This piece spans a waffle iron's hot lid, and carries its handle and dial. Datum: the plates' meeting plane, z = 0; handle at +y.
- Metal lid: radius 105.5, roof from z = 27 at its edge to 31.5 in the middle. Flat seats at (±28, ±66, 27) take 3 mm screws from below.
- Dial, 60 mm across, stands at z = 42.1 on the axis. Its 11.5 mm hub reaches 8.6 mm lower. It turns ±120° from pointing rearward; a 3 mm rib at radius 23.5, 0.7 mm above the standing face, needs end stops for 64 N. Five settings to mark.
- The lid turns 100° about y = -97, z = 5. Clear a rim of radius 108.5, z = 0 to -7.5, and a base crest at z = -14, out to y = -114.5.
- Handle: 50 N up or 100 N down at y = 150; fingers kept off the metal.
- 60,000 yearly.

A handle on hot metal needs an insulator that stays stiff, so this is compression-moulded phenolic, open below, with 2.5 mm walls. It stands on four posts, with air between it and the roof elsewhere.

It is 85 mm wide, enough for four fingers, and runs from y = -111.5 to 162.5. Lifting with 50 N at y = 150 pulls the front posts with 50 × 216 / 132 = 82 N, 41 N a screw. Ribs join those posts to a curved fence in front of the lid, which also keeps fingers off the metal.

The rear skirt stops at z = 20.5. With the lid open it passes the rim by 2.6 mm and the base's crest by 1.2 mm.

A raised collar gives the dial a flat face. Two 4 mm pegs on it are the stops: 64 N about 1.9 mm up gives 19 MPa at their roots. The hub has a little over 1 mm of play all round. Five sunk ticks stand 60° apart, outside the dial.

CAD program (CadQuery, mm):

```python
"""Bridge. Here z = 0 is the table, and the plates' meeting plane, the brief's datum, lies at MEET_Z = 52.5."""

import cadquery as cq
from math import asin, atan, cos, degrees, pi, radians, sin, sqrt, tan

MEET_Z = 52.5
SHELL_R = 105.5
SHELL_H = 22
SHELL_DRAFT = 1.5
CROWN = 4.5
SHELL_EDGE = 2
LEDGE = 5
SEATS, SEAT_Z = [(x, y) for x in (-28, 28) for y in (-66, 66)], 27  # dimples for the screws of bridge and base
BRIDGE_W, BRIDGE_REAR, BRIDGE_FRONT, CORNER = 85, 111.5, 162.5, 6  # rear and front are radii about the middle
ARCH_R, ARCH_Y, ARCH_Z, BEVEL_W, BEVEL_H = 800, 8, 93, 7, 2.5
SKIRT_Z = 73
FENCE_Z, GRIP_Z, WALL = 61, 66.5, 2.5
SCOOP_W, SCOOP_Y, SCOOP_Z = 58, (115, 130), 80.5
HANDLE_EDGE = [(126, FENCE_Z), (141, GRIP_Z - 1), (156, GRIP_Z)]
BRIDGE_RIBS = (-28, -14, 14, 28)
COLLAR_R, COLLAR_Z, TICK_R, TICKS, TICK_STEP = 30.5, 94.6, 37, 5, 60
DIAL_TURN = TICK_STEP * (TICKS - 1) / 2
HUB_D = 11.5
HUB_PLAY = 1
STOP_R = 23.5
STOP_D = 4
RIB_T = 3
PILOT, PILOT_DEPTH, POST_D = 2.6, 8.5, 7.5  # for 3 mm thread-cutting screws in phenolic


def polar(r, angle):
    return r * cos(radians(angle)), r * sin(radians(angle))


def turned(*points, arc=360):
    """The solid that an outline of (r, z) sweeps about z, from +x toward +y."""
    return cq.Workplane("XZ").polyline(points).close().revolve(arc, (0, 0, 0), (0, 1, 0))


def across(*points):
    """The solid that an outline of (y, z) sweeps along x."""
    return cq.Workplane("YZ").polyline(points).close().extrude(200, both=True)


def flared(at, width, length, height, angle):
    """A block with sharp corners, width by length at its foot, that widens upward."""
    grow = 2 * height * tan(radians(angle))
    return (
        cq.Workplane("XY", origin=at)
        .rect(width, length)
        .workplane(offset=height)
        .rect(width + grow, length + grow)
        .loft()
    )


def post(at, d, z0, z1, draft=1):
    """A round post, d across at z0, that narrows toward z1."""
    tip = d / 2 - abs(z1 - z0) * tan(radians(draft))
    return turned((0, z0), (d / 2, z0), (tip, z1), (0, z1)).translate((*at, 0))


def pan(inset=0.0):
    """The outside of a shell, or the form that lies inset within it."""
    edge, top = SHELL_R - SHELL_H * tan(radians(SHELL_DRAFT)) - inset, LEDGE + SHELL_H + CROWN - inset
    shoulder, span, r = top - CROWN, edge - 10, SHELL_EDGE - inset
    lean = atan((SHELL_R - inset - edge) / (shoulder - LEDGE))

    # the crown is a parabola; the rounded edge touches it at the fraction t of its span
    t = 1.0
    for _ in range(20):
        slope = atan(2 * CROWN * t / span)
        cy = top - CROWN * t**2 - r * cos(slope)
        cx = edge - (r - (shoulder - cy) * sin(lean)) / cos(lean)
        t = (cx + r * sin(slope) - 10) / span

    def on_edge(angle):
        return cx + r * cos(angle), cy + r * sin(angle)

    crown_end = on_edge(pi / 2 - slope)
    return (
        cq.Workplane("XZ")
        .moveTo(0, LEDGE)
        .lineTo(SHELL_R - inset, LEDGE)
        .lineTo(*on_edge(lean))
        .threePointArc(on_edge((lean + pi / 2 - slope) / 2), crown_end)
        .bezier([crown_end, (10 + t * span / 2, top), (10, top)])
        .lineTo(0, top)
        .close()
        .revolve(360, (0, 0, 0), (0, 1, 0))
    )


def strap(width, rear, front, corner):
    """A plan with straight sides, and ends that are arcs about the middle."""
    a, b = sqrt(rear**2 - width**2 / 4), sqrt(front**2 - width**2 / 4)
    outline = (
        cq.Workplane()
        .moveTo(-width / 2, -a)
        .threePointArc((0, -rear), (width / 2, -a))
        .lineTo(width / 2, b)
        .threePointArc((0, front), (-width / 2, b))
        .close()
        .val()
    )
    return cq.Sketch().face(outline).vertices().fillet(corner)


def arch_z(y):
    return ARCH_Z - ARCH_R + sqrt(ARCH_R**2 - (y - ARCH_Y) ** 2)


def bridge_hull(inset=0.0):
    """The bridge as a solid, or the form that lies inset within it."""
    half, top = BRIDGE_W / 2 - inset, ARCH_Z - inset
    axis_z = ARCH_Z - ARCH_R
    arch = (
        cq.Workplane("XZ", origin=(0, ARCH_Y, 0))
        .polyline([
            (-half - BEVEL_W, 0),
            (half + BEVEL_W, 0),
            (half + BEVEL_W, top - 2 * BEVEL_H),
            (half - BEVEL_W, top),
            (-half + BEVEL_W, top),
            (-half - BEVEL_W, top - 2 * BEVEL_H),
        ])
        .close()
        .revolve(30, (0, axis_z, 0), (1, axis_z, 0))
        .rotate((0, ARCH_Y, axis_z), (1, ARCH_Y, axis_z), -15)
    )
    hull = (
        cq.Workplane("XY", origin=(0, 0, FENCE_Z - 2))
        .placeSketch(strap(2 * half + 0.8, BRIDGE_REAR + 0.3 - inset, BRIDGE_FRONT - inset, CORNER - inset))
        .extrude(40, taper=1)
        .intersect(arch)
    )
    for r, y, bevel in ((BRIDGE_REAR, -1, BEVEL_H + 0.5), (BRIDGE_FRONT, 1, 0.5)):
        z = arch_z(y * (r - BEVEL_W)) - bevel - inset
        ring = turned((r - 20, z + 10), (r + 10, z - 5), (r + 10, z + 10), arc=180)
        if y < 0:
            ring = ring.rotate((0, 0, 0), (0, 0, 1), 180)
        hull = hull.cut(ring)
    return hull.cut(scoop(inset))


def scoop(inset):
    """The thumb's recess at the handle's end."""
    start, low = arch_z(SCOOP_Y[0]) - inset, SCOOP_Z - inset
    return flared((0, 0, SCOOP_Z - 5), SCOOP_W - 4 + 2 * inset, 400, 20, 20).intersect(
        across((2 * SCOOP_Y[0] - SCOOP_Y[1], 2 * start - low), (SCOOP_Y[1], low), (170, low - 2.5), (170, 100))
    )


def under_bridge():
    """All that lies below the bridge's lower edge: the shell with a gap round it, and the room under skirt and handle."""
    under = across((-200, 0), (-200, SKIRT_Z), (0, SKIRT_Z), (0, FENCE_Z), *HANDLE_EDGE, (200, GRIP_Z), (200, 0))
    return under.union(pan(-0.5).translate((0, 0, MEET_Z)))


part = (
    bridge_hull()
    .union(turned((0, COLLAR_Z - 3.9), (COLLAR_R + 4.5, COLLAR_Z - 3.9), (COLLAR_R + 1.2, COLLAR_Z - 1.4), (COLLAR_R, COLLAR_Z), (0, COLLAR_Z)))
    .cut(bridge_hull(WALL))
)

# keeps the fingers off the hot shell; its ribs carry the handle's pull to the posts
fence = turned((SHELL_R + 2, FENCE_Z), (SHELL_R + 4, FENCE_Z), (SHELL_R + 4.5, 90), (SHELL_R + 1.5, 90), arc=180)
for x in BRIDGE_RIBS:
    length = sqrt((SHELL_R + 3) ** 2 - x**2) - SEATS[0][1]
    fence = fence.union(flared((x, SEATS[0][1] + length / 2, MEET_Z + LEDGE + SHELL_H - 1), WALL, length, 15, 1))
fence = fence.intersect(bridge_hull(WALL / 2))
part = part.union(fence).cut(under_bridge())

for x, y in SEATS:
    part = part.union(post((x, y), POST_D + 0.5, arch_z(y) - 1.5, MEET_Z + SEAT_Z))
    part = part.cut(post((x, y), PILOT, MEET_Z + SEAT_Z, MEET_Z + SEAT_Z + PILOT_DEPTH, 0.5))
part = part.cut(post((0, 0), HUB_D + 2 * HUB_PLAY, 85, 100, -1))
for side in (-1, 1):
    at = polar(STOP_R, -90 + side * (DIAL_TURN + degrees(asin((STOP_D + RIB_T) / 2 / STOP_R))))
    part = part.union(post(at, STOP_D, COLLAR_Z, COLLAR_Z + 3, 0))
for k in range(TICKS):
    angle = -90 - DIAL_TURN + k * TICK_STEP
    x, y = polar(TICK_R, angle)
    tick = (
        cq.Workplane()
        .box(4, 1, 2, centered=(True, True, False))
        .rotate((0, 0, 0), (0, 0, 1), angle)
        .translate((x, y, arch_z(y) - 0.5))
    )
    part = part.cut(tick)

result = part
```
